Three PCIe cards lie flat in this frame, which lifts out of a server by hand. 100,000 a year, air up to 55 °C, cards up to 1.5 kg together. Datum, mm: x from the frame's left limit, y from the rack posts' face, z from the chassis underside. Room: x to 138, y 410 to 738, lid at z 86.

- Two upright guides, 1 thick, across y 452 and 709: tops z 48, slits 1.3 wide at x 0.5, down to z 34.
- Circuit board at x 6, on pillars at (y,z) (510,34) (510,66) (692,50). Its fingers end at z 10; their socket's mouth is at z 18.
- Card brackets: z 30.5, 50.82, 71.14, faces at y 721, toes 10.2 wide from x 3.6 to −3.7, tabs on x 115.5 with M3 screws at y 726.2, 9.2 lower.
- Rear panel: y 722; a flange at z 82 takes an M3 screw at (124.5,733).
- Lid boss: (25,452), z 83.3.
- Finger grip: (15.5,662), on z 78, two studs 8 apart.

The fingers must not find their socket by feel, so the frame's side wall finds the guides first. Its lower edge is at z 20 and meets their tops 28 before the seat, which at first sets the frame only along y. Across x the guides' slits take the wall from 14 before the seat, where the wall's own slits end; that is still ahead of the fingers, which enter only 8 before it. Slits in the wall, with funnels, lap over the guides' slits and rest at z 34, which also carries the cards.

One stamping in 1 mm galvanised steel makes wall, roof, back and a ledge. The roof lies at z 82 to 83, just under the lid's boss, so the closed lid keeps the frame down. At the rear it lands on the panel's flange.

The back has three openings, 100 × 12, for the cards' sockets, and its corner is cut for the brackets' toes. The ledge at x 115.5 holds clinched M3 nuts for their tabs.

A tab folded from the wall carries the grip, under a window in the roof for the fingers. Shallow beads stiffen the roof's free front and right edges.

The model, in CadQuery:

```python
"""Riser cage."""

import math

import cadquery as cq

T = 1
NUTS = {3: (4.2, 6.3, 1.5), 5: (6.4, 8.7, 2)}  # self-clinching: shank, body, height
PANEL = 722
REAR = 738
RISER_W = 134
RISER_TOP = 83
RISER_FRONT = 425
RISER_LEDGE = 115.5
RISER_WINDOWS, RISER_SCREW = [(-5, 25, 525, 568), (4, 37, 645, 678)], (124.5, 733)  # the windows' limits in x and y; the screw holds the roof to the rear panel's flange
SLOT_ZS = [30.5 + 20.32 * i for i in range(3)]
BLANK_SCREW = (PANEL + 4.2, -9.2)
GUIDE_YS = (452, 709)
GUIDE_SEAT = 34
RISER_STANDOFFS = [(510, 34), (510, 66), (692, 50)]
GRIP_X, GRIP_Y, GRIP_Z, GRIP_PEGS = 15.5, 662, 78, (-4, 4)


def block(x0, x1, y0, y1, z0, z1):
    return cq.Workplane("XY", origin=(x0, y0, z0)).box(x1 - x0, y1 - y0, z1 - z0, centered=False)


def holes(plane, origin, places, d, depth=T):
    return cq.Workplane(plane, origin=origin).pushPoints(places).circle(d / 2).extrude(depth)


def folded(sketch, corner, u, v, length):
    """Sheet with one square bend, inside radius T; its legs run from the outer corner to u and to v."""
    x, y = corner
    i, j = math.copysign(T, u - x), math.copysign(T, v - y)
    h = math.sqrt(0.5)

    def at(a, b):
        return (x + a * i, y + b * j)

    return (
        sketch.moveTo(u, y)
        .lineTo(*at(2, 0))
        .threePointArc(at(2 - 2 * h, 2 - 2 * h), at(0, 2))
        .lineTo(x, v)
        .lineTo(x + i, v)
        .lineTo(*at(1, 2))
        .threePointArc(at(2 - h, 2 - h), at(2, 1))
        .lineTo(u, y + j)
        .close()
        .extrude(length)
    )


def fingers(places, z):
    """U-shaped cuts in the top of a cage; their fingers lie flat and do not reach the lid"""
    rings = (
        cq.Workplane("XY", origin=(0, 0, z - T))
        .pushPoints(places)
        .slot2D(14, 5.4)
        .extrude(T)
        .cut(cq.Workplane("XY", origin=(0, 0, z - T)).pushPoints(places).slot2D(11.6, 3).extrude(T))
    )
    return rings.cut(cq.Workplane("XY", origin=(-6, 0, z - T)).pushPoints(places).rect(4, 6).extrude(T))


def emboss(l, w, h, r=1):
    """A form that hangs down from the origin, with sides at 45 degrees."""
    outline = cq.Sketch().rect(l + 2 * h, w + 2 * h).vertices().fillet(r + h)
    return cq.Workplane("XY").placeSketch(outline).extrude(h, taper=45).rotate((0, 0, 0), (1, 0, 0), 180)


cage = (
    cq.Workplane("XY", origin=(0, 0, RISER_TOP - T))
    .polyline([(2, RISER_FRONT), (120, RISER_FRONT), (120, 472), (126, 472), (126, 553), (RISER_W, 553), (RISER_W, REAR), (117, REAR),
               (117, PANEL), (2, PANEL)])
    .close()
    .extrude(T)
    .edges(cq.selectors.NearestToPointSelector((120, RISER_FRONT, RISER_TOP - T / 2)))
    .fillet(14)
)
cage = cage.cut(holes("XY", (0, 0, RISER_TOP - T), [(RISER_W + 9, GRIP_Y)], 28))

# side, back and ledge
cage = (
    cage.union(folded(cq.Workplane("XZ", origin=(0, PANEL - 3, 0)), (0, RISER_TOP), 5, 20, PANEL - 3 - (RISER_FRONT + 15)))
    .union(folded(cq.Workplane("XY", origin=(0, 0, 21)), (0, PANEL), RISER_LEDGE - 2.5 * T, PANEL - 8, RISER_TOP - 3.5 - 21))
    .union(folded(cq.Workplane("XY", origin=(0, 0, 24)), (RISER_LEDGE, PANEL - T), RISER_LEDGE - 5.5, PANEL + 13, 78 - 24))
    .union(block(3, RISER_LEDGE - 3.5, PANEL - T, PANEL, RISER_TOP - 4.5, RISER_TOP - T - 0.2))
    .union(block(RISER_LEDGE - T, RISER_LEDGE, PANEL + T, PANEL + 13, 17, 24))
)

for z in SLOT_ZS:  # the brackets' toes pass through the corner
    cage = cage.cut(block(0, 2.5, PANEL - 2 * T, PANEL, z - 5.4, z + 5.4))
for y in GUIDE_YS:  # these slits straddle the guides
    cage = cage.cut(
        cq.Workplane("YZ")
        .polyline([(y - 2.5, 20), (y - 0.65, 23), (y - 0.65, GUIDE_SEAT), (y + 0.65, GUIDE_SEAT), (y + 0.65, 23), (y + 2.5, 20)])
        .close()
        .extrude(T)
    )
for window in RISER_WINDOWS:  # the rear one is closed at the side
    cage = cage.cut(block(*window, 73, RISER_TOP).edges("|Z").fillet(3))

# grip
cage = cage.cut(block(0, T, GRIP_Y - 12.5, GRIP_Y + 12.5, GRIP_Z - 24, GRIP_Z + 1.5))
cage = cage.union(folded(cq.Workplane("XZ", origin=(0, GRIP_Y + 11, 0)), (0, GRIP_Z - T), GRIP_X + 8, GRIP_Z + 2.5, 22))
cage = cage.cut(holes("XY", (0, 0, GRIP_Z - T), [(GRIP_X + x, GRIP_Y) for x in GRIP_PEGS], 3))

# card slots and standoffs
cage = cage.cut(
    cq.Workplane("XZ", origin=(0, PANEL, 0))
    .pushPoints([(RISER_LEDGE - 58, z) for z in SLOT_ZS])
    .rect(100, 12)
    .extrude(T)
    .edges("|Y")
    .fillet(1)
)
cage = cage.cut(holes("YZ", (0, 0, 0), RISER_STANDOFFS, 4.2))

# openings in the top
roof = (0, 0, RISER_TOP - 1.5 * T)
cage = (
    cage.cut(fingers([(38 + 17 * i, 695) for i in range(6)] + [(x, 705) for x in (14, 51, 77, 116)], RISER_TOP))
    .cut(holes("XY", roof, [(x, 706) for x in (26, 64, 103)] + [(8, 714)], 4, 2 * T))
    .cut(holes("XY", roof, [(x, 706) for x in (38, 90)], 2.5, 2 * T))
    .cut(holes("XY", roof, [RISER_SCREW], 3.4, 2 * T))
    .cut(cq.Workplane("XY", origin=roof).center(11, 456).rect(5, 14).extrude(2 * T).edges("|Z").fillet(2.4))
    .cut(cq.Workplane("XY", origin=roof).center(128.5, 711).rect(5, 7).extrude(2 * T).edges("|Z").fillet(0.5))
)

# stiffening forms, pressed down into the top
across = emboss(40, 2.4, 1)
lengthwise = emboss(72, 3, 1.5).rotate((0, 0, 0), (0, 0, 1), 90)
for form, x, y in [(across, 62, RISER_FRONT + 6), (across, 62, RISER_FRONT + 13), (lengthwise, 119, 513)]:
    cage = cage.union(form.translate((x, y, RISER_TOP - T))).cut(form.translate((x, y, RISER_TOP)))

cage = cage.cut(
    holes("YZ", (RISER_LEDGE - T, 0, 0), [(BLANK_SCREW[0], z + BLANK_SCREW[1]) for z in SLOT_ZS], NUTS[3][0])
)

result = cage
```
